A 73 kg hospital machine on casters is strapped down in a delivery van. This part is the point that the strap's end passes through, under the machine's base plate.
- The base plate is steel, 12 mm thick. Two holes of 6.2 mm, 46 mm apart, go through it. A tray lies flat on the plate's top, over one of them.
- A strap 25 mm wide must lie flat in it.
- Pull: 300 N, in any direction.
- A caster pedal sweeps past 35 mm below the plate's underside; stay above it.
- The area is wiped and gets splashed.
- 400 a year.

A U of 6 mm steel rod does this with one piece and two bends. Its legs enter the two holes and stop 1 mm short of the plate's top, which leaves a recess for a plug weld. The weld is ground flush, so that the tray lies flat over it.

The bends have a 10 mm radius on the centre line, so 26 mm of the crossbar stays straight for the 25 mm strap. The bar's centre hangs 16 mm below the plate: 13 mm is open above it, and its underside is at 19 mm, well clear of the pedal.

Taken as a simple beam, the bar sees 300 × 46 / 4 = 3.5 N m, or 163 MPa. A pull across the loop bends each leg with 150 N × 16 mm, or 113 MPa. Both lie below the 235 MPa yield of S235.

CAD program (build123d, mm):

```python
"""Tie loop. Hangs under the chassis; its legs are plug-welded in it."""

from build123d import *

CHASSIS_T = 12
LOOP_W = 46
LOOP_DROP = 16
LOOP_ROD = 6
LOOP_BEND = 10

with BuildPart() as loop:
    with BuildLine(Plane.XZ) as path:
        FilletPolyline((-LOOP_W / 2, CHASSIS_T - 1), (-LOOP_W / 2, -LOOP_DROP), (LOOP_W / 2, -LOOP_DROP), (LOOP_W / 2, CHASSIS_T - 1), radius=LOOP_BEND)
    with BuildSketch(Plane((-LOOP_W / 2, 0, CHASSIS_T - 1))):
        Circle(LOOP_ROD / 2)
    sweep(path=path.line)

result = loop.part
```
